The free tip of a fixed 0.992 mm steel axle has to be held sideways in the aluminium cover of a micro servo, against 70 N at stall. The cover's ceiling is the datum: a blind 2.0 mm seat goes 1.4 mm up from it, and the axle's tip, which has a 0.15 mm chamfer, reaches 1.3 mm up.

A hardened gear turns on the axle just below, at up to 740 rpm, with its end face 0.2 mm under the ceiling. It must have 0.1 mm of end float and never rub on the aluminium. The cover is lowered over the axle blind. Grease is present; 10,000 servos are built each year.

The axle does not turn here, but the gear's end face does rub, so I choose phosphor bronze as a thrust face against hardened steel. It is turned, with outside, face and bore cut in one chucking.

At 1.5 mm long in a 1.4 mm seat, the bush stands 0.1 mm proud of the ceiling. That leaves the gear its 0.1 mm float and keeps it off the aluminium.

The outside is 2.015 mm for a press fit. It goes in on a mandrel, which keeps the 1.0 mm bore at size. The bore runs right through and has a 0.15 mm cone at its mouth to catch the axle's tip.

About 1.1 mm of the axle bears in the bore: 70 N / (1.1 × 1.0 mm) = 64 MPa, a still load that bronze carries.

CAD program (CadQuery, mm):

```python
"""Pin bush. Pressed to the floor of its seat on a mandrel, which keeps the bore at size.

The mouth lies on z = 0, which is 0.1 mm below the cover's ceiling, and +Z runs up into the seat.
"""

import cadquery as cq

FINE_LEAD_IN = 0.15
PRESS = 0.015
PIN_BORE = 1
PIN_SEAT_D = 2
BUSH_L = 1.5

bush = (
    cq.Workplane("XY")
    .circle((PIN_SEAT_D + PRESS) / 2)
    .extrude(BUSH_L)
    .faces(">Z")
    .edges()
    .chamfer(FINE_LEAD_IN)
    .faces(">Z")
    .workplane()
    .hole(PIN_BORE)
    .faces("<Z")
    .edges(cq.selectors.RadiusNthSelector(0))
    .chamfer(FINE_LEAD_IN)
)

result = bush
```
